This piece ends both strokes of a vertical ram stage. It sits on the back of a 25 mm carriage plate, and two lugs on the ram, with facing ends 1,960 mm apart, run onto it from above and below after 1,600 mm of travel. On top it carries a hydraulic absorber: body 45 mm in diameter and 95 deep, square flange 56 mm with four M6 screws on 42 × 42. Below it carries a rubber-like buffer with an M10 stud. Each stands out 50 mm. The lugs are 40 mm wide and cover 5 to 60 mm from the plate; a guideway passes 60 mm from it. The absorber takes 870 J in 25 mm, about 35 kN. The plate can have M12 screws and 10 mm dowels from its front. Six a year are wanted.

The length follows from the travel: 1,960 − 1,600 − 2 × 50 = 260 mm. A 56 mm square bar matches the absorber's flange and clears the passing guideway by 4 mm. S235 is enough. Bar is stocked in 55 and 60 mm but not in 56, so a length of 60 mm bar is sawn off and milled to 56 mm square, which leaves only holes to make.

The absorber's room is bored 46 mm wide and 97 deep from the top, which leaves 5 mm walls. All fixings from the plate therefore stay below that bore.

Thirty-five kilonewtons along the plate is too much to leave to friction, so three 10 mm dowels carry it: 35,000 / (3 × 78.5) = 149 MPa in shear, which even unhardened steel pins bear, and 47 MPa of pressure in the 25 mm plate. Two M12 screws only hold the block down. The load acts 28 mm off the plate and tips the block with 980 N m, or about 5 kN in the upper screw.

The lower buffer's thread is 32 mm from the plate, close to the middle of the lug.

The part in FreeCAD (millimetres):

```python
"""Buffer block. It lies along x: its top end is at +x, and the face that sits on the plate is on z = 0."""

import FreeCAD as App
import Part
from FreeCAD import Vector

X, Y, Z = Vector(1, 0, 0), Vector(0, 1, 0), Vector(0, 0, 1)


def both(a):
    return (-a, a)


def grid(xs, ys):
    return [(x, y) for x in xs for y in ys]


def corners(x, y):
    return grid(both(x), both(y))


DOWEL = dict(d=10)  # ISO 2338, from the plate's front into the block
RAM_BUFFER = dict(m=10)  # ends the upward stroke and gives 20
SHOCK_ABSORBER = dict(seat=(46, 97), screws=corners(21, 21))  # M45 with its square flange; the ram lands on it
BUFFER_BLOCK = dict(w=56, t=56, length=260, buffer=32, screws=grid((-48, 17), [0]), dowels=grid((-95, -26, -5), [0]))


def drill(points, d, depth, direction):
    """Cylinders to cut away, from each point into the block."""
    return [Part.makeCylinder(d / 2, depth, p, direction) for p in points]


b = BUFFER_BLOCK
BUFFER_SEAT = Vector(-b["length"] / 2, 0, b["buffer"])
ABSORBER_SEAT = Vector(b["length"] / 2, 0, b["t"] / 2)

block = Part.makeBox(b["length"], b["w"], b["t"], Vector(-b["length"] / 2, -b["w"] / 2, 0))

holes = drill([Vector(x, y, 0) for x, y in b["dowels"]], DOWEL["d"], b["t"], Z)
holes += drill([Vector(x, y, 0) for x, y in b["screws"]], 12, 24, Z)
holes += drill([BUFFER_SEAT], RAM_BUFFER["m"], 22, X)
holes += drill([ABSORBER_SEAT], *SHOCK_ABSORBER["seat"], X * -1)
holes += drill([ABSORBER_SEAT + Y * y + Z * z for y, z in SHOCK_ABSORBER["screws"]], 6, 14, X * -1)

result = block.cut(holes)
Part.show(result)
```
